A light fixed frame fences off the space ahead of the yaw bearing on a ride's base. This is its side member, one on the left and one on the right, so we need 12 a year.

Measure from the front face and the top of the cross beam that carries the bearing. The beam is steel box tube, 76 mm deep, and reaches 180 mm either side of the centre line. The member meets its face 165 mm from the centre line. At the front it rests on an upright post, 25.4 mm square. The post's top is 25.4 mm below the beam's top, and its centre is 325 mm ahead of the beam's face.

The ride's floor turns 25 mm above the beam, so nothing may stand higher than the beam. A visitor who misses the step may tread on the member with 1,500 N. Indoor use.

Square tube of 25.4 × 1.6 fills the height between post and beam top exactly, and is as wide as the post it lands on. So the top is flush with the beam and keeps the full 25 mm below the turning floor.

A foot of 1,500 N at mid-span gives 1,500 × 0.325 / 4 = 122 N m. With a section modulus of about 1,060 mm³ that is 115 MPa, under half the yield of S235.

The piece is sawn square at both ends, 338 mm long. It butts against the beam's face and ends level with the post's front face. It needs no holes or notches, and is welded at both ends and painted with the base.

CAD program (FreeCAD, mm):

```python
"""Guard rail, drawn along z on the tube's centre line, 12.7 below the beam's top. z = 0 is the front end, over the post; the other end meets the beam's face."""

import FreeCAD as App
import Part
from FreeCAD import Vector

INCH = 25.4
T6 = 6.35
BEAM = (2 * INCH, 3 * INCH, INCH / 8)  # box tube of the base: wide, high, wall; only the width counts here
SMALL_SQUARE = (INCH, INCH, 1.6)
FRONT_Y = -495
RAIL_FROM = FRONT_Y + BEAM[0] / 2 + T6
BEARER_Y = 100
GUARD_RAIL = -RAIL_FROM - BEARER_Y - BEAM[0] / 2


def rounded_bar(w, h, radius, length):
    """Bar along z from z = 0, centred on the axis, with its long edges rounded."""
    bar = Part.makeBox(w, h, length, Vector(-w / 2, -h / 2, 0))
    return bar.makeFillet(radius, [e for e in bar.Edges if e.BoundBox.ZLength > length / 2])


w, h, wall = SMALL_SQUARE

tube = rounded_bar(w, h, 2 * wall, GUARD_RAIL).cut(
    rounded_bar(w - 2 * wall, h - 2 * wall, wall, GUARD_RAIL)
)

result = tube
Part.show(result)
```
